When a moth trap's fan stops, insects in its catch bag start to look for the way out. This part, inside the bag's entrance, should let them in with the air and make the way back hard to find.

- Datum: the bag's front seam. There a knitted hem of 141 mm inside radius overlaps this part by 10 mm, and the two are sewn together.
- The bag's wall has an inside radius of 141.5 mm; its closed end lies 266 mm behind the seam.
- While the fan runs, at least 900 m³/h blows in, and air may pass through the part.
- Up to 0.5 kg of moths gathers behind it, and must not block it.
- The bag is turned out and washed often, so nothing in it may be stiff or sharp.
- 300 a year are sewn.

A funnel does both jobs: the air drives moths down its slope, and from behind they find only a small hole in the middle of the bag. I make it of knitted net, so air also leaves through its side and the small mouth does not choke the fan. The net is heat-set on a block, which gives the cone without a lengthwise seam to catch moths, and leaves it soft enough to turn out.

The first 10 mm are straight, 141 mm in outside radius, to lie inside the hem for sewing. Then it narrows over 145 mm, at about 24° to the stream, to a mouth 149 mm across. That is 28% of the entrance's area. A straight 10 mm cuff finishes the mouth.

In all it is 165 mm long, which leaves 100 mm to the bag's end for the catch.

The part in OpenSCAD (millimetres):

```openscad
// Bag throat. A funnel at 24 degrees to the stream, down which the air drives the catch; its mouth stands 100 from the end.
// z runs downstream along the bag's axis, and the front seam begins at z = 230.

$fn = 360;

NET_T = 0.5;
BAG_R = 141.5;
THROAT_Z = 230;
FUNNEL_R = 74.5;
FUNNEL_Z = 385;
ALLOWANCE = 10;
eps = 1;

HEM_R = BAG_R - NET_T;
THROAT_LINE = [
    [HEM_R - NET_T, THROAT_Z],
    [HEM_R - NET_T, THROAT_Z + ALLOWANCE],
    [FUNNEL_R, FUNNEL_Z],
    [FUNNEL_R, FUNNEL_Z + ALLOWANCE]
];

// The region between the axis and a line of radii and heights, run on past both ends.
module inside(line) {
    first = line[0];
    last = line[len(line) - 1];
    polygon(concat(
        [[-eps, first[1] - eps], [first[0], first[1] - eps]],
        line,
        [[last[0], last[1] + eps], [-eps, last[1] + eps]]
    ));
}

// The section of a thin wall that lies to the outer side of a line of radii and heights.
module skin(line, thickness) {
    bottom = line[0][1];
    top = line[len(line) - 1][1];
    intersection() {
        difference() {
            offset(r = thickness, $fn = 96) inside(line);
            inside(line);
        }
        translate([0, bottom]) square([BAG_R + eps, top - bottom]);
    }
}

rotate_extrude() skin(THROAT_LINE, NET_T);
```
